Needed: a handle on the back of a walking exoskeleton, by which a therapist steadies the wearer and lifts the empty frame. It also parks the hand controller where a person standing behind can read it.

- Four M4 screws reach the frame at the corners of a rectangle 120 mm wide and 132 mm tall, on a flat plane.
- Between them a cover up to 100 mm wide bulges 15 mm out of that plane.
- The controller measures 156 × 50 mm. Its underside has two 12 mm magnets, 60 mm apart, and two conical sockets, 90 mm apart and 3 mm below the magnets' line when parked. Each narrows from 8.4 mm at the mouth to 6.4 mm at its floor, 3.9 mm deep.
- It must lift off with one hand and not slide or turn when parked.
- Load: 300 N on one grip, in any direction.
- Indoor use; 80 a year.

Curved grips, cross bars and a tilted dock in one piece suit powder printing in PA12; at 80 a year a mould isn't worth its cost.

Two upright grips bow out from the four screw bosses, one over each edge of the bulge. At mid-height they are about 21 × 20 mm and stand 42 mm clear of the mounting plane and 33 mm clear of the bulge, which is 10 mm high under their inner edge. At the ends they thin to 17 × 14 mm. Taking a grip as a 132 mm beam fixed at both ends, 300 N bends it by 5 N m there, about 15 MPa. Pulled sideways, 52 mm from the mounting plane, the same 300 N puts 7.8 N m on each of the grip's two bosses, about 10 MPa at the foot. A lower bar, 15 × 11 mm, ties the grips together.

A hand wants about 30 mm behind a grip and 85 mm between the bars. That sets the height of the four bosses, 28 mm: with 18 mm, the bulge would leave the fingers only 23 mm. It also sets the lower bar's place, 87 mm under the dock: 15 mm higher, it would leave 72 mm. The bar's ends meet the grips just above the lower screws' recesses, so a key still reaches the screws.

The upper bar is the dock. Its face is tilted 48°, up and back, toward a standing reader. Two magnets in 3 mm pockets hold the controller. Two cones, 8 mm at the root and 3.5 mm high, stop it from sliding or turning, so the magnets only have to pull.

Each screw head sits on a washer in a 9.8 mm recess, 16 mm deep, over 12 mm of nylon.

The part in CadQuery (millimetres):

```python
"""Handle, drawn where it sits on the frame: the mounting plane is y = 193, the screws are at x = -60 and 60, z = 338 and 470; +y points back and +z up."""

import cadquery as cq

SIDES = {"left": 1, "right": -1}  # the wearer faces -y, so the left is +x
CLEAR = {3: 3.4, 4: 4.5, 5: 5.5, 6: 6.6}
WASHERS = {"Washer M4": (9, 0.8), "Large washer M4": (12, 1)}  # ISO 7089 and ISO 7093: across, thick
PRINTED = 0.4
RAIL_Y = (118, 190)
RAIL_X = (56, 64)
RAIL_MID = sum(RAIL_X) / 2
HANDLE_SCREWS_Z = (338, 470)
DOCK_PEG = (8, 6, 3.5)
DOCK_PEGS = [(-45, 3), (45, 3)]
CONTROLLER_AT = (0, 242, 470)
CONTROLLER_TILT = 48


def on_rails(levels):
    return [(side * RAIL_MID, z) for side in SIDES.values() for z in levels]


def cylinders(start, end, d, spots):
    """Cylinders along y, from one level to another, at spots (x, z)."""
    return cq.Workplane("XZ", origin=(0, start, 0)).pushPoints(spots).circle(d / 2).extrude(start - end)


def dock_pegs():
    """Two cones find the controller's place, and keep it from sliding or turning on its magnets"""
    root, tip, height = DOCK_PEG
    cone = cq.Solid.makeCone(root / 2, tip / 2, height)
    return cq.Workplane("XY").pushPoints(DOCK_PEGS).eachpoint(lambda loc: cone.moved(loc))


DOCK_MAGNETS = (-30, 30)

foot, (low, high) = RAIL_Y[1] + 3, HANDLE_SCREWS_Z
grip = [
    (RAIL_MID, foot + 19, low, 8, 7),
    (58, foot + 34, low + 14, 11, 9),
    (53, foot + 48, low + 40, 10, 10),
    (51, foot + 52, low + 68, 10, 10),
    (53, foot + 48, high - 38, 10, 10),
    (58, foot + 34, high - 14, 11, 9),
    (RAIL_MID, foot + 19, high, 8, 7),
]  # leaves the fingers 33 mm over the cover's bulge

# lower bar; its ends pass just above the screws' recesses
bar = (
    cq.Sketch()
    .polygon([
        (-56, low + 6), (-36, low + 3), (36, low + 3), (56, low + 6),
        (54, low + 19), (36, low + 18), (-36, low + 18), (-54, low + 19),
        (-56, low + 6),
    ])
    .vertices("<Y")
    .fillet(30)
    .reset()
    .vertices(cq.selectors.BoxSelector((-37, low + 17, -1), (37, low + 18.5, 1)))
    .fillet(20)
    .reset()
)
handle = cq.Workplane("XZ", origin=(0, foot + 25, 0)).placeSketch(bar).extrude(-11)

for side in SIDES.values():
    sections = [
        cq.Wire.makeEllipse(wide + 0.5, deep, cq.Vector(side * x, y, z), cq.Vector(0, 0, 1), cq.Vector(1, 0, 0))
        for x, y, z, wide, deep in grip
    ]
    handle = handle.union(cq.Workplane(obj=cq.Solid.makeLoft(sections)))

# upper bar, the controller's dock
magnets = (
    cq.Workplane("XY")
    .pushPoints([(x, 0) for x in DOCK_MAGNETS])
    .circle((12 + PRINTED) / 2)
    .extrude(-3)
)
dock = (
    cq.Workplane("YZ")
    .polyline([(-16, 0), (22, 0), (22, -16), (-4, -26)])
    .close()
    .extrude(53, both=True)
    .edges("|X and (not >Z)")
    .fillet(5)
    .cut(magnets)
    .union(dock_pegs())
    .rotate((0, 0, 0), (1, 0, 0), -CONTROLLER_TILT)
    .translate(CONTROLLER_AT)
)

screws = on_rails(HANDLE_SCREWS_Z)
result = (
    handle.union(dock)
    .union(cylinders(foot, foot + 28, 20, screws))
    .cut(cylinders(foot, foot + 12, CLEAR[4], screws))
    .cut(cylinders(foot + 12, foot + 40, WASHERS["Washer M4"][0] + 2 * PRINTED, screws))
)
```
